Two M8 bolts clamp a 250 A copper bar, one to a moulded base and the other to a flexible lead. We need something behind the bar for both to screw into. A panel 44 mm behind the bar leaves no room for a spanner.

- Datum: the first bolt's axis. The second is 25 mm further along the bar.
- The bar is 20 mm wide and 5 mm thick. Its bend begins 6.7 mm before the first bolt; a moulded wall stands 37 mm after it.
- The bolts come 8.4 and 9.4 mm through the bar.
- An earthed frame lies 20 mm to one side of the bolt line; 8 mm of air must remain.
- The joint warms in service and must stay tight.
- Yearly need: 3,000.

Loose nuts would turn with the bolts, and nobody can hold them. One plate with two tapped holes cannot turn once both bolts are started.

It is S235, 8 mm thick, which gives an M8 thread one diameter of engagement; both bolts are long enough to fill it. The plate is 38 mm long. It ends 6.5 mm beyond each hole, which on the bend side is all that the flat of the bar allows, with 0.2 mm to spare. At the other end 5.5 mm remains to the wall. Its 20 mm width matches the bar and leaves 10 mm of air to the frame.

The outline is laser-cut with 1 mm corners, and the holes are drilled and tapped. The plate is tumbled and zinc-plated.

CAD program (CadQuery, mm):

```python
"""Nut plate. The first bolt's axis is at x = 82, y = 0, and x runs along the bar to the second.
The bar lies against the face at z = 0."""

import cadquery as cq

LOAD_W = 20
LOAD_BOLTS = (82, 107)
NUT_PLATE_T = 8

x0, x1 = LOAD_BOLTS[0] - 6.5, LOAD_BOLTS[1] + 6.5

result = (
    cq.Workplane("XY", origin=((x0 + x1) / 2, 0, 0))
    .rect(x1 - x0, LOAD_W)
    .extrude(-NUT_PLATE_T)
    .edges("|Z")
    .fillet(1)
    .cut(
        cq.Workplane("XY")
        .pushPoints([(x, 0) for x in LOAD_BOLTS])
        .circle(8 / 2)
        .extrude(-NUT_PLATE_T)
    )
)
```
